The fixed headboard of a small tipping box is a welded frame, 732 wide and 272 high outside, with upright posts of 25 mm square section and a 1 mm sheet on its inner face. We need its top and bottom members.

The side gates are held at the headboard by spring plungers. Each has a 10 mm pin that enters the top member from the load side, 326 from the middle and 15 below the top edge, and reaches 5 mm past the frame's inner face. A load leaning on a gate pushes its pin outward, along the member, with 480 N. The pins must find their way in although the gates are hand-fitted.

The corners should be closed and smooth to the hand. 300 a year, two per box.

I match the posts with 25 × 25 × 1.5 square tube in S235, sawn at 45 degrees at both ends and 732 mm long on the outer edge. The mitres close the corners without caps, and the frame is welded and painted as one.

The plungers need only a hole each, 12 mm, in the wall on the load side. That gives a 10 mm pin 1 mm all round for hand-fitted gates. With the pin 15 mm below the top edge, the hole lies 2.5 mm off the tube's middle, still in the flat of the wall. The pin passes the 1.5 mm wall with 3.5 to spare. Its 480 N on 10 × 1.5 mm of edge is 32 MPa, so no bush is needed.

The hole stays 9 mm clear of the inner end of the mitre. The same piece goes in at the bottom, where its two holes take no pins and lie behind the sheet.

CAD program (CadQuery, mm):

```python
"""Head rail. As the top member it is drawn upside down: its top edge is at -y, and the load side at -z."""

import cadquery as cq

RAIL = 40
RAIL_Z = 16
BOX_X = 394
DECK_T = 3
DECK_Z = RAIL_Z + RAIL + DECK_T
TUBE = 25
TUBE_T = 1.5
HEAD_H = 272
HEAD_L = 2 * (BOX_X - TUBE - 3)
PLUNGER = (326, 316)
PIN_SOCKET = 12
SIDES = (1, -1)


def bar(w, h, r, length):
    """Bar along x with rounded long edges."""
    return cq.Workplane("XY").box(length, w, h).edges("|X").fillet(r)


def gate_tube(length):
    """Square tube along x, mitred at both ends and longest at -y."""
    stock = length + 2 * TUBE
    inside = TUBE - 2 * TUBE_T
    tube = bar(TUBE, TUBE, 2 * TUBE_T, stock).cut(bar(inside, inside, TUBE_T, stock))
    middle = (length - TUBE) / 2  # half the length at y = 0
    mitre = (
        cq.Workplane("XY")
        .polyline([
            (-middle - TUBE, -TUBE),
            (middle + TUBE, -TUBE),
            (middle - TUBE, TUBE),
            (-middle + TUBE, TUBE),
        ])
        .close()
        .extrude(TUBE, both=True)
    )
    return tube.intersect(mitre)


PLUNGER_HOLES = [(s * PLUNGER[0], DECK_Z + HEAD_H - TUBE / 2 - PLUNGER[1]) for s in SIDES]  # in a head rail


def make_head_rail():
    sockets = cq.Workplane("XY").pushPoints(PLUNGER_HOLES).circle(PIN_SOCKET / 2).extrude(-TUBE)
    return gate_tube(HEAD_L).cut(sockets)


result = make_head_rail()
```
